Until an LC plug is used, its polished ferrule tip has to be kept free of dust and fingerprints.

- The ferrule is 1.249 mm across. It stands 4.9 mm out of the floor of a round recess in the plug, 3.1 mm across and 3.1 mm deep. The middle of that floor, 1.8 mm across, carries the ferrule and can spring back with it.
- Nothing may touch the polished end face, however hard the cover is pushed on.
- It goes on and comes off by hand, many times, and doesn't fall off in a bag.
- It must not scratch the ferrule or shed particles.
- Storage indoors, −5 to 65 °C; no sealing is asked for.
- 100,000 a year, and cheap enough to lose.

LDPE is soft beside ceramic and cheap, and the shape comes out of a simple two-plate mould with a short core pin.

The cap is a blind tube. Its body is 2.7 mm across, so it enters the 3.1 mm recess with 0.2 mm all round. The bore is 5.1 mm deep against 4.9 of ferrule: the mouth meets the middle of the floor first, which moves with the ferrule, so 0.2 mm stays free over the polished face.

The 1.3 mm bore itself is loose. Three ribs inside it do the gripping, on a circle 0.08 mm under the ferrule. They yield easily, so small errors in the moulding matter less than with a full tight bore. They start 0.6 mm inside the mouth, so the ferrule is guided before it is gripped. A 3.9 mm head, 0.9 thick, stays in front of the plug for the fingers.

The model, in OpenSCAD:

```openscad
// LC dust cap.

$fn = 96;

LC_FERRULE_D = 1.249;
LC_CAP_D = 2.7;
LC_CAP_L = 5.8;
LC_CAP_HEAD_D = 3.9;
LC_CAP_HEAD_L = 0.9;
LC_CAP_BORE = 1.3;
LC_CAP_DEPTH = 5.1;
// crush ribs grip the ferrule
CAP_RIBS = 3;
CAP_RIB_R = 0.2;
CAP_CRUSH = 0.08;
DRAFT = tan(0.6);

d = LC_CAP_D;
length = LC_CAP_L;
head_d = LC_CAP_HEAD_D;
head_l = LC_CAP_HEAD_L;
bore = LC_CAP_BORE;
depth = LC_CAP_DEPTH;
ferrule_d = LC_FERRULE_D;
head_r = head_l / 3;
eps = 0.01;

module cap() {
    rotate_extrude()
        polygon(concat(
            [
                [bore / 2 + 0.1, 0],
                [bore / 2, -0.2],
                [bore / 2, -depth],
                [0, -depth],
                [0, -length]
            ],
            // rounded rim of the head
            [for (a = [0 : 3.75 : 90])
                [head_d / 2 - head_r + head_r * sin(a),
                 head_r - length - head_r * cos(a)]],
            [
                [head_d / 2, head_l - length],
                [d / 2, head_l - length],
                [d / 2 - (length - head_l) * DRAFT, 0]
            ]
        ));
}

// the ribs sink into the floor of the bore by eps
module ribs() {
    for (i = [0 : CAP_RIBS - 1])
        rotate([0, 0, i * 360 / CAP_RIBS])
            translate([(ferrule_d - CAP_CRUSH) / 2 + CAP_RIB_R, 0, -depth - eps])
                cylinder(r = CAP_RIB_R, h = depth - 0.6 + eps);
}

// the cap lies along X, its mouth at the origin
rotate([90, 0, 90])
    union() {
        cap();
        ribs();
    }
```
